An outdoor switchgear door is latched by sliding rods, and each needs a guide on the door's inner face, 30 mm short of the opening's edge that the rod's tip hooks behind. The rod is 16 mm wide and 9.53 mm thick, with its near face 50.3 mm from the door's inner face; it slides 31 mm and rocks by less than half a degree, and its bevelled tip, drawing the door onto a sponge gasket, pushes it away from the door with at most about 500 N when the handle is turned with 5 N m. A steel collar round the opening stands 21 mm to one side of the rod's axis, the door must swing out past it, and 280 guides are needed a year.

The rod tries to leave the door, so the guide must close round it. A flat plate standing on edge from the door does this with one window, and needs no bend. It is laser cut from 4.76 mm S235, which welds to the door and is painted with it.

The window is 17 × 10.3 mm. That leaves 0.5 mm at both edges of the rod and at its near face for its rocking and the paint. At the far face, which is pushed against the window anyway, it leaves 0.25 mm.

The 500 N bears on the bar that closes the window's far end, 6.75 mm deep. Taken as a simple beam over 17 mm it sees 500 × 17 / 4 / 36 = 59 MPa, a quarter of the steel's yield.

The plate is 27 mm wide. This leaves 5 mm of metal beside the window, and 8 mm of air to the collar for the door's swing. It reaches 66.8 mm from the door, and its two free corners are rounded to 5 mm.

The model, in build123d:

```python
"""Rod guide. Stands on the door's inner face, which is y = -46.96; the rod slides along z through its window, close behind the tip.

The bent cheek under "if pawl" belongs to another guide, and is left off here.
"""

import math
from build123d import *

T = 3.04  # the door's sheet
STRIP = 4.76
HEAVY = 9.53
PLAY = 0.5  # between rod and window; half of it at the rod's far face
DOOR_FOOT = 190
DOOR_FACE = -50
DOOR_LAP = 13
DOOR_BACK = DOOR_FACE + T
SILL_Z = DOOR_FOOT + DOOR_LAP
ROD_Y = 3.3
ROD_W = 16
ROD_BITE = 22
ROD_GUIDE = 52
GUIDE_W = 27
PAWL_X = 30
PAWL_Y = 14
PAWL_Z = 217
X, Y, Z = Vector(1, 0, 0), Vector(0, 1, 0), Vector(0, 0, 1)
UP = (Align.CENTER, Align.CENTER, Align.MIN)


def plan(z=0):
    """Sketch plane in x and y."""
    return Plane.XY.offset(z)


def front(y=0):
    """Sketch plane in x and z; it extrudes toward the front."""
    return Plane.XZ.offset(-y)


def at(point, axis=Z, x_dir=None):
    """A place whose z points along axis."""
    return Location(Plane(point, x_dir or (Y if abs(axis.X) > 0.5 else X), axis))


def block(xs, ys, zs, mode=Mode.ADD):
    with Locations((min(xs), min(ys), min(zs))):
        Box(*(abs(b - a) for a, b in (xs, ys, zs)), align=Align.MIN, mode=mode)


def boss(d, points, way, length, mode=Mode.ADD):
    with Locations(*(at(p, way) for p in points)):
        Cylinder(d / 2, length, align=UP, mode=mode)


def holes(d, points, way, depth):
    boss(d, points, way, depth, Mode.SUBTRACT)


def rounded_edges(points):
    """Lines and arcs round a closed outline of (u, v) or (u, v, radius)."""
    turns = []
    for before, here, after in zip(points[-1:] + points[:-1], points, points[1:] + points[:1]):
        p = Vector(*here[:2])
        if len(here) < 3:
            turns.append((p, None, p))
            continue
        a, b = ((Vector(*q[:2]) - p).normalized() for q in (before, after))
        half = math.acos(a.dot(b)) / 2
        leg = here[2] / math.tan(half)
        turns.append((p + a * leg, p + (a + b).normalized() * (here[2] / math.sin(half) - here[2]), p + b * leg))
    for (start, middle, end), following in zip(turns, turns[1:] + turns[:1]):
        if middle is not None:
            yield Edge.make_three_point_arc(start, middle, end)
        if (following[0] - end).length > 1e-6:
            yield Edge.make_line(end, following[0])


def prism(plane, points, length, mode=Mode.ADD):
    """Extrudes an outline with rounded corners."""
    extrude(plane * Face(Wire(list(rounded_edges(points)))), length, dir=plane.z_dir, mode=mode)


def fold(plane, points, length, t=T):
    """Bent sheet: the points run along one skin with the metal on their left; a third number is an inside radius other than t."""
    spots = [Vector(*p[:2]) for p in points]
    ways = [(b - a).normalized() for a, b in zip(spots, spots[1:])]
    near, far = [], []
    for given, p, a, b in zip(points, spots, ways[:1] + ways, ways + ways[-1:]):
        q = p + Z.cross(a + b) * (t / (1 + a.dot(b)))
        r, turn = given[2] if len(given) > 2 else t, a.cross(b).Z
        near.append((p.X, p.Y, r + t * (turn > 0)) if abs(turn) > 1e-9 else (p.X, p.Y))
        far.append((q.X, q.Y, r + t * (turn < 0)) if abs(turn) > 1e-9 else (q.X, q.Y))
    prism(plane, near + far[::-1], length)


pawl = False

r, top, cheek = GUIDE_W / 2, ROD_Y + HEAVY + 7, 10
pivot = PAWL_Z - (SILL_Z - ROD_BITE + ROD_GUIDE - STRIP / 2)
with BuildPart() as guide:
    prism(plan(), [(-r, DOOR_BACK), (r, DOOR_BACK), (r, top, 5), (-r, top, 5)], STRIP)
    if pawl:
        fold(front(PAWL_Y + cheek), [(r, STRIP), (-PAWL_X, STRIP), (-PAWL_X, pivot - cheek)], 2 * cheek, STRIP)
        holes(6, [(-PAWL_X, PAWL_Y, pivot)], X, STRIP)
    block((-ROD_W / 2 - PLAY, ROD_W / 2 + PLAY), (ROD_Y - PLAY, ROD_Y + HEAVY + PLAY / 2), (0, STRIP), Mode.SUBTRACT)

result = guide.part
```
